An eyelash curler has a frame of two mirrored halves. This is the left half: handle core, fork arm and guide post in one. Sizes are from the fork, with z up the handle.

- The two halves touch along the middle plane below the fork.
- A grip covers the handle from z = -29 to -54 mm.
- A steel bracket clasps both halves from z = -4.8 to -14.3 mm and is fixed rigidly.
- The post starts 16 mm left of the middle plane at z = 9.5 mm and leans 16 degrees forward.
- A jaw slides on the post between 11 and 21 mm from its foot. Its 2.9 mm eyelet needs at least 0.3 mm of play.
- A steel blade rigidly joins the inner sides of both posts, 23 to 30 mm from the foot.
- The thumb's 15 N acts at z = -62 mm, shared by both halves. The blade loads the post with 37 N and 270 N mm.
- Used in damp bathrooms.
- 500,000 a year.

One continuous wire does all three jobs, so there is no joint at the fork. I choose 2.4 mm round S355 wire. It leaves 0.5 mm of play in the eyelet, it welds well to blade and bracket, and it is chrome plated after welding against the damp.

The handle bends most at the bracket's lower edge: 7.5 N x 47.7 mm / 1.36 mm³, or about 264 MPa, against 355 MPa. The post sees 270 / 1.36 = 199 MPa from the blade. The 37 N also pulls 14.8 mm to the side of the handle. That would put about 400 MPa on the fork if the blade didn't tie the posts together, so the fork has to be tested.

A wire former makes it from coil with two bends. Both have a 4 mm radius on the centreline, well above one wire diameter, and each lies between straight runs that the tool can hold. The post is 30.5 mm long from its corner, which carries the blade's full height and leaves the jaw's travel clear of the bend. Both ends have a 0.3 mm chamfer, so the lower one enters the grip without cutting it.

The part in FreeCAD (millimetres):

```python
"""Left frame wire. The origin is on the middle plane, level with the foot of the post, and z runs up the post; the fork is at (2.6, 0, -9.1)."""

import math

import FreeCAD as App
import Part
from FreeCAD import Vector

WIRE, WIRE_BEND, WIRE_CHAMFER = 2.4, 4, 0.3
POST_LEAN = 16
STEM, FORK_RISE, POST, POST_Y = 29, 9.5, 30.5, 16
SOCKET = 25
# the stem, seen from the posts
stem = App.Placement(Vector(0, 0, 0), App.Rotation(Vector(0, 1, 0), -POST_LEAN)) * App.Placement(
    Vector(0, 0, -FORK_RISE), App.Rotation()
)


def round_wire(points, bend, d):
    edges = []
    start = points[0]
    for before, corner, after in zip(points, points[1:], points[2:]):
        u = (before - corner).normalize()
        v = (after - corner).normalize()
        half = u.getAngle(v) / 2
        reach = bend / math.tan(half)
        arc_start = corner + u * reach
        arc_end = corner + v * reach
        arc_middle = corner + (u + v).normalize() * (bend / math.sin(half) - bend)
        edges.append(Part.LineSegment(start, arc_start).toShape())
        edges.append(Part.Arc(arc_start, arc_middle, arc_end).toShape())
        start = arc_end
    edges.append(Part.LineSegment(start, points[-1]).toShape())
    path = Part.Wire(edges)
    profile = Part.Wire([Part.makeCircle(d / 2, points[0], points[1] - points[0])])
    return path.makePipeShell([profile], True, False, 1)


def frame_points(side):
    y = side * WIRE / 2
    return [
        stem.multVec(Vector(0, y, -STEM - SOCKET)),
        stem.multVec(Vector(0, y, 0)),
        Vector(0, side * POST_Y, 0),
        Vector(0, side * POST_Y, POST),
    ]


side = 1

frame = round_wire(frame_points(side), WIRE_BEND, WIRE)
end_edges = [e for f in frame.Faces if isinstance(f.Surface, Part.Plane) for e in f.Edges]
frame = frame.makeChamfer(WIRE_CHAMFER, end_edges)

result = frame
Part.show(result)
```
